Between a motor and a variable capacitor two 20 mm PEEK hubs face each other 5 mm apart, each with a slot 8 mm wide and 3 mm deep across its whole face, the two slots at right angles. Design the loose piece that passes up to 0.4 N m from one to the other while the shafts are as much as 1 mm out of line, over ten slow turns each way. The capacitor's shaft can be at 3.2 kV peak and the motor's is earthed, with their ends 12 mm apart on the axis, and 800 pieces are needed a year.

One tongue per slot lets the piece slide in two directions at right angles, which covers any offset of the shafts. It is a 20 mm disc of PEEK, turned, with a tongue milled across each face.

The web is 4 mm thick, so it has 0.5 mm to each hub. It has no hole: solid plastic stands between the two shaft ends, and no straight air path joins them.

Each tongue is 3 mm high and enters its slot by 2.5 mm, leaving 0.5 mm at the bottom. At 7.9 mm wide it slides with 0.1 mm of play. Over the tongue's 18 mm edge that is about 0.3 degrees either way per slot, small against ten turns. At 0.4 N m the edges see about 3 MPa.

The part in build123d (millimetres):

```python
"""Coupling cross."""

from build123d import *

COUPLING_D = 20
COUPLING_BORE = 7.5
COUPLING_WEB = 4
COUPLING_GAP = 0.5
SLOT, SLOT_DEEP = 8, 3
TONGUE, HUB_LONG = SLOT - 0.1, COUPLING_BORE + SLOT_DEEP
COUPLING_LONG = 2 * (HUB_LONG + COUPLING_GAP) + COUPLING_WEB


def block(x, y, z, mode=Mode.ADD):
    with Locations((sum(x) / 2, sum(y) / 2, sum(z) / 2)):
        Box(*(abs(b - a) for a, b in (x, y, z)), mode=mode)


def disc(d, start, end, mode=Mode.ADD):
    with Locations((0, 0, (start + end) / 2)):
        Cylinder(d / 2, abs(end - start), mode=mode)


def around(size):
    return -size / 2, size / 2


with BuildPart() as cross:
    block(around(TONGUE), around(COUPLING_D), (-COUPLING_WEB / 2 - SLOT_DEEP, 0))
    block(around(COUPLING_D), around(TONGUE), (0, COUPLING_WEB / 2 + SLOT_DEEP))
    disc(COUPLING_D, *around(COUPLING_LONG), Mode.INTERSECT)
    disc(COUPLING_D, *around(COUPLING_WEB))

result = cross.part
```
